Four upright rods, 350 mm apart in a square on a welded deck, guide each sprung drive-wheel module of a driverless truck; 480 are needed a year. From the top of its boss, 56 mm across and threaded M20 for 27 mm, a rod passes two bronze bushes of 30 mm bore, at 31 to 61 mm and 190 to 220 mm, in a sleeve of 40 mm outside diameter that must come to rest 30 mm up and can rise 10 mm. A spring cap with a 13.5 mm hole is screwed down on the rod's end at 231 mm. Traction puts 1.2 kN sideways on each rod, acting at floor level, 362 mm below the boss.

Sliding under side load asks for a hard, smooth surface on a tough core. The rod is therefore turned from C45, induction-hardened, ground and chromed.

The shaft is 29.4 mm in 30 mm bushes. Four rods on a welded deck never stand quite parallel, and 0.6 mm of play keeps the module from jamming. Bending peaks at the middle of the lower bush: 1.2 kN x (362 + 46) mm = 490 N m, or 196 MPa.

Where the shaft meets the foot, 1.2 kN x (362 + 30) mm = 470 N m still makes 189 MPa, and traction reverses it: in a sharp corner a crack could start. The corner therefore has a 1 mm radius, which ends where the lower bush begins. The radius still raises the stress about 2.3 times, to some 430 MPa, so the hardening runs through it.

The foot is 48 mm across and 30 mm high. Its top is the module's lower stop, wide enough for the 40 mm sleeve, and its underside spreads the moment over the boss. An M20 stud with an undercut lets it seat fully. How well the stud keeps its clamping at peak traction is still to be tested.

The foot is round, so a 13 mm cross hole takes a tommy bar for tightening. An M12 thread in the top holds the spring cap.

The model, in CadQuery:

```python
"""Guide rod."""

import cadquery as cq

PITCH = {3: 0.5, 4: 0.7, 5: 0.8, 6: 1, 8: 1.25, 10: 1.5, 12: 1.75, 16: 2, 20: 2.5, 24: 3}
DECK = 350
HEAVY = 20
GEAR_T = 25
RING_H = 35
RING_STEP = 3
RING_TOP = GEAR_T + RING_H + RING_STEP  # top of the module's slewing ring, above the underside of its steering gear
DRIVE_GEAR_Z = 390
FLOAT_Z = DRIVE_GEAR_Z + RING_TOP
ROD_D = 30
ROD_SLEEVE_FLANGE = 5
SPRING_L = 115
ROD_COLLAR = 30
ROD_PLAY = 0.6
BOSS_H = 12
ROD_FOOT, SPRING_Z = DECK + BOSS_H, FLOAT_Z + HEAVY + ROD_SLEEVE_FLANGE
ROD_TOP = SPRING_Z + SPRING_L


def turned(profile, z=0):
    """Revolves (radius, z) about the Z axis."""
    return cq.Workplane("XZ", origin=(0, 0, z)).polyline(profile).close().revolve(360, (0, 0), (0, 1))


def drill_depth(d, depth):
    return depth + 3 * PITCH[d]


def tapped(d, depth, z):
    """Blind thread under z, with the tap drill's hole and point below it."""
    core, deep = (d - PITCH[d]) / 2, drill_depth(d, depth)
    return turned([(0, 0), (d / 2, 0), (d / 2, -depth), (core, -depth), (core, -deep), (0, -deep - 0.6 * core)], z)


stop, top, r = ROD_COLLAR, ROD_TOP - ROD_FOOT, (ROD_D - ROD_PLAY) / 2
rod = turned([(0, -26), (8, -26), (10, -24), (10, -4), (8.2, -4), (8.2, 0), (24, 0), (24, stop), (r, stop), (r, top - 1), (r - 1, top), (0, top)])
rod = rod.edges(
    cq.selectors.BoxSelector((-r - 1, -r - 1, stop - 1), (r + 1, r + 1, stop + 1), boundingbox=True)
).fillet(1)  # ends where the lower bush begins; the hardening runs through it
rod = rod.cut(cq.Workplane("YZ", origin=(0, 0, stop / 2)).circle(13 / 2).extrude(24, both=True))  # for a tommy bar
rod = rod.cut(tapped(12, 23, top))

result = rod
```
